The tilt of a fogger's head is locked by a hand screw. Its steel stud is given; this part is the grip on it.

Datum: the stud's shoulder, which bears on a steel washer; plus is outwards.
- Stud: a knurled shank, 14 mm across, from 0 to +30 mm. An M8 thread points the other way.
- The steel shoulder alone must carry the clamp force.
- Hand torque: 3 N·m in both directions, with wet or gloved fingers.
- Room: 20 mm radius up to +24 mm, beside the sprayer's body; beyond that 50 mm radius, above a valve knob. Length up to +65 mm.
- The grip must not turn or pull off the stud.
- Indoors, 5 to 40 °C, splashed with disinfectant and sometimes knocked.
- Quantity: 10,000 a year.

Two blades let the fingers push as a pair. They span 70 mm, so with the fingers 30 mm from the axis, 3 N·m takes 50 N on each. Beside the hub a blade is about 27 mm deep and 4.3 mm thick, and the stress is 50 x 19.5 / 85 = 11 MPa. Nylon with 30% glass carries that with ample reserve for knocks.

The nylon is moulded over the stud and locks into its knurl, so no pin or glue is needed. The hub is 21 mm across, an even 3.5 mm round the steel, and closes 4 mm over its end. It starts 1 mm outside the shoulder, so only steel bears on the washer.

The hub stays slim beside the sprayer's body. The blades begin at +28 mm, spread outwards and end at +55 mm, where the fingers have room. They thin from 5 mm at the middle to 2.8 mm at the tips. The mould parts in the plane of the blades.

The part in CadQuery (millimetres):

```python
"""Wing."""

import cadquery as cq

STUD_D = 14
STUD_LENGTH = 30
STUD_THREAD = 26
HUB_R, HUB_LENGTH, WING_SPAN, WING_END = 10.5, 34, 70, 55
WING_T = 5


def make_wing_stud():  # M8 with a knurled shank
    return (
        cq.Workplane("XZ")
        .polyline([
            (0, -STUD_THREAD), (3.2, -STUD_THREAD), (4, 0.8 - STUD_THREAD), (4, 0),
            (STUD_D / 2, 0), (STUD_D / 2, STUD_LENGTH), (0, STUD_LENGTH),
        ])
        .close()
        .revolve(360, (0, 0, 0), (0, 1, 0))
        .faces(">Z").edges().fillet(0.5)
    )


tip, root = WING_SPAN / 2, HUB_LENGTH - 6

# Front view of the wings, right half first
half = [(13, root), (23, HUB_LENGTH), (tip + 1, WING_END - 2), (7, WING_END), (5, WING_END - 4)]
front = (
    cq.Workplane("XZ")
    .polyline(half + [(-x, z) for x, z in reversed(half)])
    .close()
    .extrude(WING_T, both=True)
    .edges("|Y and (>X or <X)").fillet(1.5)
)

hub = (
    cq.Workplane("XY", origin=(0, 0, 1))
    .circle(HUB_R)
    .extrude(HUB_LENGTH - 1)
    .faces(">Z").edges().fillet(2)
)

wing = (
    cq.Workplane("XY")
    .polyline([(-tip, -1.4), (0, -WING_T / 2), (tip, -1.4), (tip, 1.4), (0, WING_T / 2), (-tip, 1.4)])
    .close()
    .extrude(WING_END)
    .intersect(front)
    .union(hub)
    .cut(make_wing_stud())
)

result = wing
```
